At the back of a robot, two charging contacts and a distance sensor share one insulating holder; 20 a year. Radii are from the robot's axis. It closes an opening 101 × 31 mm in a metal drum of 276.5 mm outside radius. A bumper in front can be pushed in as far as 280 mm and must not press on it. The contacts have 20 mm heads, 3 mm thick, on 19 mm M6 studs whose nut and washer take 8.6 mm. They sit 32 mm to each side of the middle with their faces at 276 mm, and dock plungers press on them with 10 N each. The sensor's nose is 15.6 mm across, in the middle. It carries up to 29 V, indoors, with some mist.

The piece has to insulate, follow a round drum and hold three things in line, so I print it in PA12 powder: no tool, and the curved seat comes free.

A body of 100 × 30 mm fills the opening. Around it a flange of 116 × 44 mm lies on the drum's outside, where it is bonded; the plungers push it against the drum, not off it. The outer face follows a 279 mm radius, so the flange is 2.5 mm thick and ends 1 mm short of the bumper's stroke. The print can come out 0.3 mm thick and the glue adds some 0.2 mm, which leaves 0.5 mm clear at worst. With an outer radius of 280 mm the flange could stand 0.5 mm into the stroke and be pressed by the bumper.

The contacts sit in a round-ended pocket whose floor is at 273 mm, which brings their faces to 276 mm. The web behind is 7 mm thick. With nut and washer it takes 15.6 of the 19 mm stud. Holes are 6.6 mm for the studs and 16 mm for the sensor.

The model, in build123d:

```python
"""Contact block. Its flange is bonded to the drum's outside (LINER_R), and the sensor looks out between the contacts. The z axis is the robot's axis; outward is -y."""

from build123d import *

CLEAR = {3: 3.4, 4: 4.5, 5: 5.5, 6: 6.6, 8: 9}  # clearance holes for screws


def pair(x, y):
    return [(x, y), (-x, y)]


BASE_R = 282
LINER_R = BASE_R - 5.5
DOCK_W = 100
DOCK_H = 30
DOCK_IN = 266
DOCK_OUT = 273
DOCK_R = 279  # the bumper comes in to 280; print and glue can add 0.5
CONTACT_X = 32
DOCK_FLANGE = (DOCK_W + 16, DOCK_H + 14)
CONTACT_D = 20
SONAR_BORE = 16


def radial(bearing, r, z):
    """A place on a round wall: z points outward and y upward."""
    return Rot(0, 0, bearing) * Pos(0, -r, z) * Rot(90, 0, 0)


def boss(d, z0, z1, points=((0, 0),), on=Location(), mode=Mode.ADD):
    with Locations(*[on * Pos(x, y, (z0 + z1) / 2) for x, y in points]):
        Cylinder(d / 2, abs(z1 - z0), mode=mode)


def bore(d, z0, z1, points=((0, 0),), on=Location()):
    boss(d, z0, z1, points, on, Mode.SUBTRACT)


def block(length, width, z0, z1, points=((0, 0),), on=Location(), mode=Mode.ADD):
    with Locations(*[on * Pos(x, y, (z0 + z1) / 2) for x, y in points]):
        Box(length, width, abs(z1 - z0), mode=mode)


on = radial(0, 0, 0)
with BuildPart() as insulator:
    block(*DOCK_FLANGE, DOCK_IN, DOCK_R, on=on)
    bore(2 * LINER_R, -DOCK_H, DOCK_H)
    block(DOCK_W, DOCK_H, DOCK_IN, DOCK_R, on=on)
    boss(2 * DOCK_R, -DOCK_H, DOCK_H, mode=Mode.INTERSECT)
    with BuildSketch(Plane.XZ.offset(DOCK_OUT)):
        SlotCenterToCenter(2 * CONTACT_X, CONTACT_D + 3)
    extrude(amount=DOCK_R - DOCK_OUT, mode=Mode.SUBTRACT)
    bore(CLEAR[6], DOCK_IN, DOCK_OUT, pair(CONTACT_X, 0), on)
    bore(SONAR_BORE, DOCK_IN, DOCK_OUT, on=on)

result = insulator.part
```
